A jack's pump lever turns on this part. Take the pivot's centre as datum, lever down. The pivot is an 8 mm pin in a fork 13.2 mm wide, with the floor 10 mm below. A second 8 mm pin, 6 mm forward and 17.5 mm up, drives two links, 13.3 mm apart inside; 23 mm ahead of it they hold a round eye of 12 mm radius that must not be touched. A steel cross bar of 22.2 mm, 4.6 mm forward and 43.8 mm up, brings in the hand's moment, up to 227 N·m either way. The lever swings up and back by 37.8°. It must then stop on a level steel face 4 mm above the pivot, which ends 32 mm behind it, without loading the links. 3,000 a year, used in workshops.

All the connections lie in one plane, so a flat plate does the job: S355, 12.7 mm thick, which leaves 0.25 mm a side in the fork. It is laser cut, needs no die, and welds to the cross bar. The pin holes are cut small and reamed to 8.1 mm.

Round the pivot the plate has a 9 mm radius, 1 mm clear of the floor. Round the bar it has 18 mm, for nearly 7 mm of steel beside the 22.6 mm hole. Straight flanks join the two and pass the links' eye.

A heel at the back is the stop. Its sole is drawn level for the raised lever, so it lands flat instead of on a corner. The contact is about 25 mm behind the pivot, so a full pull presses it with some 9 kN. The pivot's pin then pulls on the lug with 9.4 kN, or 75 MPa of shear in the steel at the hole's edge.

The part in CadQuery (millimetres):

```python
"""Crank. Flat, about its pivot: x to the rear, y up, with the lever down."""

from math import asin, atan2, cos, degrees, hypot, radians, sin
import cadquery as cq

WELD_GAP = 0.4  # play of welded pieces
PLUNGER_STROKE = 12
PIVOT_Z = 10
CRANK_R = 18.5
CRANK_T = 12.7
LUG_R = 9  # round the pivot, 1 clear of the floor
PIN_HOLE = 8.1
BAR_D = 22.225
BAR_R = 44
BAR_LEAN = 6
BOSS_R = 18
HEEL_L, HEEL_R = 36, 5  # the heel lands flat on the level steel face, and stops the lever as it comes up
ANCHOR_STEP = 14  # height of that face above the floor
HALF_SWING = degrees(asin(PLUNGER_STROKE / 2 / CRANK_R))
CRANK_PIN = (-PLUNGER_STROKE / 2, CRANK_R * cos(radians(HALF_SWING)))  # x, y from the pivot
BAR_AT = (-BAR_R * sin(radians(BAR_LEAN)), BAR_R * cos(radians(BAR_LEAN)))


def polar(radius, angle, centre=(0, 0)):
    """The point at a radius and an angle in degrees round the centre."""
    return (centre[0] + radius * cos(radians(angle)), centre[1] + radius * sin(radians(angle)))


def boss_tangent(corner, centre):
    """Where a line from the corner touches the boss round the cross bar."""
    x, y = corner[0] - centre[0], corner[1] - centre[1]
    return polar(BOSS_R, degrees(atan2(y, x)) + 90 - degrees(asin(BOSS_R / hypot(x, y))), centre)


flank = degrees(asin((BOSS_R - LUG_R) / BAR_R))
swing, sole = 2 * HALF_SWING, ANCHOR_STEP - PIVOT_Z

# The outline is drawn with the lever up, where the heel's sole is level
lean = BAR_LEAN - swing
bar_up = polar(BAR_R, lean + 90)
right, left = lean - flank, lean + 180 + flank  # directions square to the flanks
notch = (LUG_R - sole * sin(radians(right))) / cos(radians(right))  # where the sole meets the flank
back = boss_tangent((HEEL_L, sole), bar_up)

crank = (
    cq.Workplane("XY")
    .moveTo(*polar(LUG_R, right))
    .lineTo(notch, sole)
    .lineTo(HEEL_L, sole)  # the heel
    .lineTo(*back)
    .threePointArc(polar(BOSS_R, lean + 90, bar_up), polar(BOSS_R, left, bar_up))
    .lineTo(*polar(LUG_R, left))
    .threePointArc(polar(LUG_R, lean - 90), polar(LUG_R, right))
    .close()
    .extrude(CRANK_T)
    .edges("|Z")
    .filter(lambda e: abs(e.Center().y - sole) < 0.01)
    .fillet(HEEL_R)
    .rotate((0, 0, 0), (0, 0, 1), swing)
)

bar_hole = cq.Workplane("XY").center(*BAR_AT).circle((BAR_D + WELD_GAP) / 2).extrude(CRANK_T)
pin_holes = cq.Workplane("XY").pushPoints([(0, 0), CRANK_PIN]).circle(PIN_HOLE / 2).extrude(CRANK_T)

result = crank.cut(bar_hole).cut(pin_holes)
```
